The wing of a target aeroplane is bolted to an upright steel saddle plate, 5 mm thick, which stands across the top of a round fuel tank. The tank's shell is only 1 mm steel. Each of the two bolts enters a nut on the saddle's rear face, 13 mm across flats, with its axis 16 mm above the shell. It pulls upward with up to 6 kN in a tight turn and pushes aft with up to 7 kN when the parachute opens.

We need a piece that carries these loads from the saddle into the shell without tearing it. One stands on each side of each nut, its middle plane 12 mm from the bolt's axis and square to the shell. The saddle is at least 25 mm high there, and the wing's underside leaves 25 mm above the shell. Both neighbours are weldable steel, painted afterwards. Quantity: 6,000 a year.

The shell is the weak neighbour, so the load has to enter it over a long line. I use a flat gusset, 150 mm long and 2 mm thick, welded along its foot to the shell and up its front edge to the saddle. Two share a bolt, so at most 3.5 kN over 150 mm averages 23 N per millimetre of foot.

The front is 23 mm high. That reaches past the bolt at 16 mm and stays below both the saddle's edge and the wing. It keeps that height for 12 mm, then slopes down to 4 mm at the rear. The gusset grows more flexible toward its end, so the load fades out and doesn't stop at a hard point in thin sheet.

S355 welds readily to both neighbours. A plain outline without holes or bends is laser cut, and needs no tool.

CAD program (OpenSCAD, mm):

```openscad
// Saddle gusset.

$fn = 96;

BRACKET = 2;
GUSSET = [150, 23, 4];

length = GUSSET[0];
front = GUSSET[1];
rear = GUSSET[2];

top = 12;            // length of the level top edge, to its sharp corner
rear_radius = 2;
top_radius = 10;
slope = atan2(front - rear, length - top);

module outline() {
    hull() {
        polygon([[0, 0], [length, 0], [0, front]]);
        translate([length - rear_radius, rear - rear_radius * tan((90 - slope) / 2)])
            circle(r = rear_radius);
        translate([top - top_radius * tan(slope / 2), front - top_radius])
            circle(r = top_radius);
    }
}

module gusset() {
    rotate([90, 0, 0])
        linear_extrude(height = BRACKET, center = true)
            outline();
}

gusset();
```
